Spray tools bolt to the last turning part of a robot's wrist. This adapter joins the wrist reducer's output to the tool.

- Tool side: ISO 9409-1-80-6-M8, that is six M8 threads on 80 mm, a 50 mm H7 centring bore and one 8 mm dowel hole on the same circle. Nothing may stand above this face.
- Reducer side, 12 mm behind the tool face: a 92 mm disc with six M6 threads on 66 mm and one 6 mm dowel. It stands 8 mm proud of the fixed housing. The disc has a 30 mm centre hole, which must be closed against grease and water.
- Rim: a reamed 4 mm hole, 6 mm deep, 6 mm behind the tool face and opposite the 8 mm dowel hole. A two-pin gauge enters it and its twin in the wrist's housing only when the joint stands at zero.
- Load: a 35 kg tool, its centre 200 mm in front and 150 mm off the axis; 215 N m peak torque.
- Tools are changed often.

Quantity: 100 a year.

Tools come and go, so the M8 threads and the centring bore need to outlast aluminium. C45 does that, and the part is a disc, so it is turned on both sides and then drilled, tapped and reamed.

The flange is 100 mm across, which leaves 6 mm outside the M8 threads. Its back has a 92 mm recess, 3 mm deep, that centres it on the reducer's disc. The rim then still stands 5 mm off the fixed housing. The centring bore is 6 mm deep and blind, and the 6 mm left behind it covers the reducer's centre hole. Bare metal faces would still let grease and water creep past, so a thin bead of liquid gasket goes on the disc, between that hole and the M6 screws.

Only 12 mm lie between the two faces. The M6 heads are sunk, with 5.5 mm of metal under them, and end 0.5 mm below the tool face. Six such screws at about 15 kN each hold 6 × 15,000 × 0.15 × 0.033 = 445 N m by friction, twice the peak. The 6 mm dowel keeps the angle when the flange is refitted.

The part in build123d (millimetres):

```python
"""Tool flange. Its recess lies on the reducer's output at z = 0."""

import math
from collections import namedtuple
from build123d import *

Bolts = namedtuple("Bolts", "m length grip points")  # cap screws; grip lies between the head and the joint face
Seat = namedtuple("Seat", "floor d height boss fit band", defaults=(0, False, None))  # a round machined cut that rises from its floor
Reducer = namedtuple("Reducer", "flange barrel carrier bore spigot length case out")
FORE, AFT, LEFT, RIGHT, UP, DOWN = (1, 0, 0), (-1, 0, 0), (0, 1, 0), (0, -1, 0), (0, 0, 1), (0, 0, -1)


def facing(way, x=0, y=0, z=0):
    """The plane through (x, y, z) that looks that way."""
    return Plane((x, y, z), x_dir=UP if way[0] else FORE, z_dir=way)


def polar(radius, angle):
    return radius * math.cos(math.radians(angle)), radius * math.sin(math.radians(angle))


def ring(d, count, first=0):
    return [polar(d / 2, first + 360 * k / count) for k in range(count)]


PITCH = {3: 0.5, 4: 0.7, 5: 0.8, 6: 1, 8: 1.25, 10: 1.5, 12: 1.75, 16: 2, 20: 2.5}
CLEARANCE = {3: 3.4, 4: 4.5, 5: 5.5, 6: 6.6, 8: 9, 10: 11, 12: 13.5, 16: 17.5, 20: 22}
SINK = {3: 6.5, 4: 8, 5: 10, 6: 11, 8: 15, 10: 18, 12: 20, 16: 26, 20: 36}
LEAD_IN = 0.5
DOWEL_SLIDE = 6.03
SHOULDER_X = 145
SHOULDER_Z = 540
LOWER_ARM = 1150
ELBOW_RISE = 210
FLANGE_X = 175
J4 = Reducer(208, 170, 145, 54, 40, 32, Bolts(8, 30, 14, ring(190, 12, 15)), Bolts(10, 40, 22, ring(84, 8)))
J6 = Reducer(138, 110, 92, 30, 15, 28, Bolts(5, 20, 10, ring(124, 12, 15)), Bolts(6, 16, 5.5, ring(66, 6, 15)))
J6_DOWEL = ring(66, 1, 225)
BASE_R = 190
BASE_H = 218
TURRET_Z = 265
TURRET_R = 205
DRUM_R = 183
ARM_PARTING = 226
ARM_ROWS = [(x, -half, half, inner, outer, 6, ARM_PARTING) for x, half, inner, outer in [
    (-168, 168, 183, 298), (8, 168, 183, 298), (90, 152, 183, 301), (170, 127, 183, 306), (260, 108, 184, 312), (380, 101, 186, 314),
    (560, 100, 184, 310), (800, 100, 162, 292), (980, 102, 158, 279), (1070, 114, 158, 271), (1142, 121, 158, 268), (1271, 121, 158, 268)]]
ELBOW_R = 120
HOUSING_R = 130
HOUSING_X = (92, 197)
TUBE_X = (HOUSING_X[1] + J4.length, 470)
TUBE_D = 155
HEAD_R = 56
FORK_RING_D = 200
FORK_NOSE_R = 70
J6_SEAT = facing(FORE, 135)
TOOL_D, TOOL_T, TOOL_PILOT, TOOL_PIN = 100, 15, (50, 6), 8  # ISO 9409-1-80-6-M8
TOOL_BOLTS, TOOL_PIN_AT = Bolts(8, 12, 0, ring(80, 6, 30)), ring(80, 1)
TOOL_FACE = FLANGE_X - J6_SEAT.origin.X - J6.length
ZERO_D, ZERO_DEPTH = 4, 6
ZERO_HOLES = {
    "Base": [facing(RIGHT, 0, 2 - BASE_R, BASE_H - 18)],
    "Turret": [facing(RIGHT, 0, -TURRET_R, TURRET_Z + 12), facing(FORE, SHOULDER_X + DRUM_R - 1, -65, SHOULDER_Z)],
    "Lower arm": [facing(RIGHT, 0, ARM_ROWS[0][1], ARM_PARTING), facing(LEFT, LOWER_ARM, ARM_ROWS[-1][2], ARM_PARTING)],
    "Elbow housing": [facing(AFT, 1 - ELBOW_R, -50), facing(LEFT, 175, HOUSING_R, ELBOW_RISE)],
    "Arm tube": [facing(LEFT, TUBE_X[0] + 12, TUBE_D / 2)],
    "Wrist head": [facing(DOWN, 11, -30, -HEAD_R)],
    "Fork": [facing(DOWN, 11, -72, -FORK_RING_D / 2), facing(DOWN, 128, 0, -FORK_NOSE_R)],
    "Tool flange": [facing(AFT, -TOOL_D / 2, z=TOOL_FACE / 2)],
}


def outline(points, plane=Plane.XY):
    """A polygon; a third number rounds that corner."""
    area = sum(a[0] * b[1] - a[1] * b[0] for a, b in zip(points, [*points[1:], points[0]]))
    with BuildSketch(plane) as sketch:
        Polygon(*[p[:2] for p in points][::1 if area > 0 else -1], align=None)
        for x, y, radius in (p for p in points if len(p) == 3):
            fillet(sketch.vertices().sort_by_distance((x, y, 0))[0], radius)
    return sketch.sketch


def discs(d, plane=Plane.XY, points=((0, 0),)):
    with BuildSketch(plane) as sketch:
        with Locations(*points):
            Circle(d / 2)
    return sketch.sketch


def spin(profile, plane=Plane.XY, mode=Mode.ADD):
    """Revolves (radius, height) points about the plane's normal."""
    revolve(outline(profile, Plane(plane.origin, plane.x_dir, -plane.y_dir)), Axis(plane.origin, plane.z_dir), mode=mode)


def sink(sketch, depth):
    extrude(sketch, -depth, mode=Mode.SUBTRACT)


def thread_depth(bolts):
    return math.ceil(bolts.length - bolts.grip + 1.5 * PITCH[bolts.m])


def tap(face, bolts, through=0):
    """Tapped holes under a joint face."""
    sink(discs(bolts.m, face, bolts.points), through or thread_depth(bolts))
    if not through:
        sink(discs(round(bolts.m - PITCH[bolts.m], 1), face, bolts.points), thread_depth(bolts) + 2 * PITCH[bolts.m])


def drill(face, bolts, counterbore=0, d=0):
    """Clearance holes above a joint face, with counterbores or spot faces of that height."""
    extrude(discs(CLEARANCE[bolts.m], face, bolts.points), bolts.grip, mode=Mode.SUBTRACT)
    if counterbore:
        extrude(discs(d or SINK[bolts.m], face.offset(bolts.grip), bolts.points), counterbore, mode=Mode.SUBTRACT)


def machine(seats):
    """Cuts the seats; those that fit get a lead-in."""
    for floor, d, high, boss, fit, _ in seats:
        inner = [(boss / 2 - LEAD_IN, high), (boss / 2, high - LEAD_IN)] if fit and boss else [(boss / 2, high)]
        outer = [(d / 2, high - LEAD_IN), (d / 2 + LEAD_IN, high)] if fit and not boss else [(d / 2, high)]
        spin([(boss / 2, 0), (d / 2, 0), *outer, *inner], floor, Mode.SUBTRACT)


def zero_holes(name):
    for face in ZERO_HOLES[name]:
        sink(discs(ZERO_D, face.offset(2)), ZERO_DEPTH + 2)


def sleeve(bore, d, start, end):
    """The profile of a bush or, with no bore, a pin, with lead-ins at both ends."""
    r, big = bore / 2, d / 2
    inside = [(r + LEAD_IN, end), (r, end - LEAD_IN), (r, start + LEAD_IN), (r + LEAD_IN, start)] if bore else [(0, end), (0, start)]
    return [(big - LEAD_IN, start), (big, start + LEAD_IN), (big, end - LEAD_IN), (big - LEAD_IN, end), *inside]


face = facing(UP, z=TOOL_FACE)
with BuildPart() as flange:
    spin(sleeve(0, TOOL_D, TOOL_FACE - TOOL_T, TOOL_FACE))
    machine([Seat(facing(DOWN), J6.carrier, TOOL_T - TOOL_FACE, fit=True), Seat(face.offset(-TOOL_PILOT[1]), *TOOL_PILOT, fit=True)])
    drill(Plane.XY, J6.out, TOOL_T)
    tap(face, TOOL_BOLTS, TOOL_T)
    sink(discs(TOOL_PIN, face, TOOL_PIN_AT), TOOL_T)
    sink(discs(DOWEL_SLIDE, face, J6_DOWEL), TOOL_T)
    zero_holes("Tool flange")

result = flange.part
```
